A toy robot's upper arm is built from two halves, and this is the one that takes the screws; 200,000 are needed yearly. The split plane holds two axes that cross at the datum. Inboard along the shoulder axis, the trunk offers two ribs with 18.2 mm bores, at 15.0–16.6 and 27.9–29.5 mm, which must also stop the arm being pulled out. A 9 mm hexagon drives the arm there, from 25 to 33 mm, with up to 0.49 N m. The other axis leaves at 43° to the outboard direction. On it an elbow piece brings an 11 mm hexagon from 23.5 to 42.6 mm, with a 14 mm shoulder at 33.9–35.7 mm. The forearm turns on this piece against about 0.4 N m, about an axis square to the hexagon's, and so bends the hexagon. The forearm's slot around the arm is 30.2 mm wide. Four thin wires pass through, and two 4.5 mm hoses end on the arm.

Both hexagons must be seated without glue, so the arm splits through their axes and each half holds half of each seat. I mould it in white ABS, mostly 1.8 mm thick.

The shoulder end is an 18 mm journal. Between the ribs it swells to 21.2 mm, and this collar takes pull and push. The 9.1 mm seat for the driving hexagon is sunk in its end.

A ball of 34 mm joins the journal to a 30 mm tube, which passes the forearm's slot. The elbow's hexagon lies in two 2 mm webs and the end wall. The elbow's 0.4 N m bends it; the inner web and the end wall, 11.7 mm apart, take that with about 34 N each. Its shoulder sits behind the end wall and cannot pull out.

Torque or bending on a hexagon drives the halves apart. Besides two screws on the tube's axis, a third therefore stands 10.3 mm to its side, next to the webs. Openings of 4 mm let the wires by, and two cones with 4.6 mm bores take the hoses.

The model, in build123d:

```python
"""Upper arm shell."""

import math
from functools import cache
from build123d import *

DRAFT = 0.7
SCREW_D, SCREW_PILOT, SCREW_CLEAR = 2.6, 2.05, 2.8  # tapping screws
POST_D, WELL_D, WELL_BORE, WELL_FLOOR = 5.2, 8.4, 5.6, 2
WELL_NEST, LEAD_IN = 1.2, 0.3  # each post's tip sits this deep in its well
SEAT_FLOAT = 0.3  # one round seat and one slot line two halves up; in the others post and screw may stray so far each way
HOSE_D = 4.5
WAIST_FLAT = 9.5
SHOULDER_X = 106
JOURNAL_R, JOURNAL_END, JOURNAL_RIBS = 9, 75, (76.5, 89.4)
CLUTCH_HEX = 9
BALL_R = 17
UPPER_R = 15
UPPER_CRANK = 43
UPPER_END = 38
UPPER_SCREWS, UPPER_SOCKETS, UPPER_LINE = (-1, 18), (17, 20), 34.5  # along the tube
KNUCKLE_SCREW, KNUCKLE_WEBS = (29.2, 10.3), (24.4, 28.6)  # a third screw beside the knuckle's hexagon, which lies in two webs and the end wall
KNUCKLE_HEX = 11
SLOPE = math.tan(math.radians(DRAFT))


def polar(r, degrees):
    return Vector(r * math.cos(math.radians(degrees)), r * math.sin(math.radians(degrees)), 0)


def outline(points, corner=0.0, grow=0.0):
    """A face through the corners, its sides moved outward by grow. corner: their radius, or one for each; where the sides are short it is less."""
    spots, count = [Vector(p) for p in points], len(points)
    radii = corner if isinstance(corner, list) else [corner] * count
    if sum(spots[k - 1].cross(spots[k]).Z for k in range(count)) < 0:
        spots, radii = spots[::-1], radii[::-1]
    ways = [(spots[(k + 1) % count] - spots[k]).normalized() for k in range(count)]
    outward = [Vector(w.Y, -w.X) for w in ways]
    spots = [spots[k] + (outward[k - 1] + outward[k]) * (grow / (1 + ways[k - 1].dot(ways[k]))) for k in range(count)]
    sides = [(spots[(k + 1) % count] - spots[k]).length for k in range(count)]
    turns = [math.acos(max(-1, min(1, ways[k - 1].dot(ways[k])))) for k in range(count)]
    wanted = [r * math.tan(turn / 2) for r, turn in zip(radii, turns)]
    share = [min(1, 0.96 * sides[k] / (wanted[k] + wanted[(k + 1) % count] + 1e-9)) for k in range(count)]
    cuts = [wanted[k] * min(share[k - 1], share[k]) for k in range(count)]
    edges = []
    for k, spot in enumerate(spots):
        if cuts[k] > 1e-3:
            edges.append(Edge.make_tangent_arc(spot - ways[k - 1] * cuts[k], ways[k - 1], spot + ways[k] * cuts[k]))
        edges.append(Edge.make_line(spot + ways[k] * cuts[k], spots[(k + 1) % count] - ways[k] * cuts[(k + 1) % count]))
    return Face(Wire(edges))


def slab(face, z0, z1, taper=0.0):
    """The face, extruded from z0 to z1; it narrows on the way by taper degrees."""
    with BuildPart() as part:
        extrude(Pos(0, 0, z0) * face, amount=abs(z1 - z0), dir=(0, 0, math.copysign(1, z1 - z0)), taper=taper)
    return part.solid()


def block(x0, x1, y0, y1, z0, z1, draft=DRAFT):
    """A box of these sizes at z0 that widens toward z1 by the draft (narrows, if that is negative)."""
    high, more = abs(z1 - z0), abs(z1 - z0) * math.tan(math.radians(draft))
    (x0, x1), (y0, y1), way = sorted((x0, x1)), sorted((y0, y1)), math.copysign(1, z1 - z0)
    place = Plane((x0, y1 if way > 0 else y0, z0), (1, 0, 0), (0, -way, 0))
    return Solid.make_wedge(x1 - x0, high, y1 - y0, -more, -more, x1 - x0 + more, y1 - y0 + more, place)


def rod(d, start, end, d_end=None):
    """A cylinder, or a cone, from point to point."""
    run = Vector(end) - Vector(start)
    place = Plane(start, z_dir=run)
    return Solid.make_cone(d / 2, d_end / 2, run.length, place) if d_end and d_end != d else Solid.make_cylinder(d / 2, run.length, place)


def peg(x, y, d, z0, z1, draft=DRAFT):
    """A round boss or hole along Z, d across at z0, that widens toward z1 by the draft."""
    return rod(d, (x, y, z0), (x, y, z1), d + 2 * abs(z1 - z0) * math.tan(math.radians(draft)))


def turned(profile, axis=Axis.Z, corner=0.0):
    """A solid of revolution through (radius, place along the axis)."""
    plane = Plane.XZ if axis == Axis.Z else Plane.XY if axis == Axis.Y else Plane.YX
    return Solid.revolve(plane * outline(profile, corner), 360, axis)


def stadium(profile, corners=0.0, flat=WAIST_FLAT):
    """The profile (radius, height), drawn round Y: two half turns with a flat between them, which reaches so far each way along X."""
    face = Plane.ZY * outline(profile, corners)
    with BuildPart() as ring:
        for side in (face, face.mirror(Plane.XY)):
            extrude(Pos(-flat, 0) * side, amount=2 * flat, dir=(1, 0, 0))
        for way in (1, -1):
            add(Pos(way * flat, 0) * Solid.revolve(face, 180, Axis((0, 0, 0), (0, way, 0))))
    return ring.solid()


def ball(r, axis=Plane.XY):
    return Solid.make_sphere(r, axis)


def half(solid, side, wall=0.0):
    """What lies on that side of the parting; a room reaches 1 past it."""
    return solid & block(-400, 400, -400, 400, -side * bool(wall), side * 200, 0)


def tips(places, top):
    """Places that don't name their own tip have it at top."""
    return [(*place, top)[:3] for place in places]


def posts(places, top, root):
    """Screw posts, with their tips at top. They are cored all along, so that no lump stands behind the wall."""
    tubes, r, pilot = [], POST_D / 2, SCREW_PILOT / 2 + 0.025
    for x, y, tip in tips(places, top):
        long, way = abs(root - tip), math.copysign(1, root - tip)
        profile = [(pilot + LEAD_IN, 0), (r - LEAD_IN, 0), (r, LEAD_IN), (r + (long - LEAD_IN) * SLOPE, long), (pilot - (long - LEAD_IN) * 0.0096, long), (pilot, LEAD_IN)]
        tubes.append(Pos(x, y, tip) * turned([(across, way * along) for across, along in profile]))
    return tubes


def pilots(places, top, bottom, d=SCREW_PILOT + 0.05):
    return [peg(x, y, d, top, bottom, -0.55) for x, y in places]


def post_seat(x, y, tip, way, play=0.0, slot=None):
    """The socket for a post's tip, with play all round, or drawn out to a slot toward a point; the well's root lies along way."""
    r = POST_D / 2 + 0.04 + play
    profile = [(0, 0), (r, 0), (r + 0.02, way * (LEAD_IN - WELL_NEST)), (r + 0.02 + 2 * LEAD_IN, -way * (WELL_NEST + LEAD_IN)), (0, -way * (WELL_NEST + LEAD_IN))]
    if not slot:
        return Pos(x, y, tip) * turned(profile)
    return Plane((x, y, tip), (slot[0] - x, slot[1] - y, 0), (0, 0, 1)) * stadium(profile, flat=SEAT_FLOAT).rotate(Axis.X, 90)


def wells(places, top, root, draft=DRAFT):
    """The tubes in which screws lie sunk; each takes the tip of its post at top. The first fits its post, the furthest from it has a slot that points to it, and the others have play."""
    tubes, (first, *others) = [], tips(places, top)
    furthest = max(others, key=lambda place: math.dist(place[:2], first[:2]))
    for place in (first, *others):
        (x, y, tip), way = place, math.copysign(1, root - place[2])
        seat = post_seat(x, y, tip, way, 0 if place in (first, furthest) else SEAT_FLOAT, first if place == furthest else None)
        tubes.append(peg(x, y, WELL_D, tip - way * WELL_NEST, root, draft) - seat)
    return tubes


def well_bores(places, top, root):
    """All screws but the first can follow their posts."""
    bores = []
    for k, (x, y, tip) in enumerate(tips(places, top)):
        way = math.copysign(1, root - tip)
        bores.append(peg(x, y, WELL_BORE, tip + way * WELL_FLOOR, root) + peg(x, y, SCREW_D + 2 * SEAT_FLOAT if k else SCREW_CLEAR, tip - way * 0.5, tip + way * (WELL_FLOOR + 1), 0))
    return bores


def socket(at, way, height=7):
    """The cone in which a hose ends."""
    return rod(12, Vector(at) - Vector(way) * 2, Vector(at) + Vector(way) * height, 7.2)


def socket_bore(at, way, height=7):
    return rod(HOSE_D + 0.1, Vector(at) - Vector(way) * 3, Vector(at) + Vector(way) * (height + 2))


def hex_bar(across, z0, z1, taper=0.0):
    """Its corners lie on X."""
    return slab(outline([tuple(polar(across / math.sqrt(3), 60 * k))[:2] for k in range(6)]), z0, z1, taper)


TUBE = Location((0, 0, 0), (0, 0, UPPER_CRANK))


def on_tube(along, across=0.0):
    return (TUBE * Pos(along, across)).position


def upper_sockets():
    return [(on_tube(along, way * UPPER_R), polar(1, UPPER_CRANK + way * 90), 4.5) for along, way in zip(UPPER_SOCKETS, (1, -1))]


@cache
def upper_form(wall, side):
    end, (a, b), r = JOURNAL_END - SHOULDER_X, (x - SHOULDER_X for x in JOURNAL_RIBS), JOURNAL_R
    if wall:
        journal = [(0, end + 6.4 + wall), (r - wall, end + 6.6 + wall), (r - wall, -8), (0, -8)]
    else:
        journal = [(0, end - 0.2), (r, end), (r, a + 2), (r + 1.6, a + 2.1), (r + 1.6, b - 0.5), (r, b - 0.4), (r, -8), (0, -8)]
    seam = [] if wall else [(UPPER_R, UPPER_LINE - 0.6), (UPPER_R - 0.5, UPPER_LINE - 0.4), (UPPER_R - 0.5, UPPER_LINE + 0.4), (UPPER_R, UPPER_LINE + 0.6)]
    tube = TUBE * turned([(0, 0), (UPPER_R - wall, 0), *seam, (UPPER_R - wall, UPPER_END - wall - 0.4), (0, UPPER_END - wall)], Axis.X)
    return half(ball(BALL_R - wall, Plane(origin=(0, 0, 0), x_dir=(0, 0, -side), z_dir=(1, 0, 0))) + [turned(journal, Axis.X), tube], side, wall)


def upper_notches():
    end = JOURNAL_END - SHOULDER_X
    wires = [TUBE * rod(4, (KNUCKLE_WEBS[0] - 1, -9.8, 0), (UPPER_END + 1, -9.8, 0)), rod(4, (end + 9.6, 0, 0), (end + 9.6, -12, 0))]
    return [Plane.YZ * hex_bar(CLUTCH_HEX + 0.1, end - 1, end + 6.3), TUBE * (Plane.YZ * hex_bar(KNUCKLE_HEX + 0.1, KNUCKLE_WEBS[0] - 1, UPPER_END + 1)), *wires, *(socket_bore(*s) for s in upper_sockets())]


UPPER_POSTS = [tuple(on_tube(*place))[:2] for place in (*((along, 0) for along in UPPER_SCREWS), KNUCKLE_SCREW)]
side = -1

webs = [TUBE * block(along, along + 2, -20, 20, 0, side * 20) for along in KNUCKLE_WEBS]
bosses = [*wells(UPPER_POSTS[:2], 0, 20), peg(*UPPER_POSTS[2], WELL_D, 0, 20)] if side > 0 else [*posts(UPPER_POSTS[:2], 0, -20), peg(*UPPER_POSTS[2], POST_D + 1, 0, -20)]
with BuildPart() as shell:
    add(upper_form(0, side) + [half(socket(*s), side) for s in upper_sockets()])
    add(upper_form(1.8, side) - [*webs, *bosses], mode=Mode.SUBTRACT)
    if side > 0:
        add(wells(UPPER_POSTS[:2], 0, 2))
    add([*upper_notches(), *(well_bores(UPPER_POSTS, 0, 20) if side > 0 else pilots(UPPER_POSTS[2:], 0, -7))], mode=Mode.SUBTRACT)

result = shell.part
```
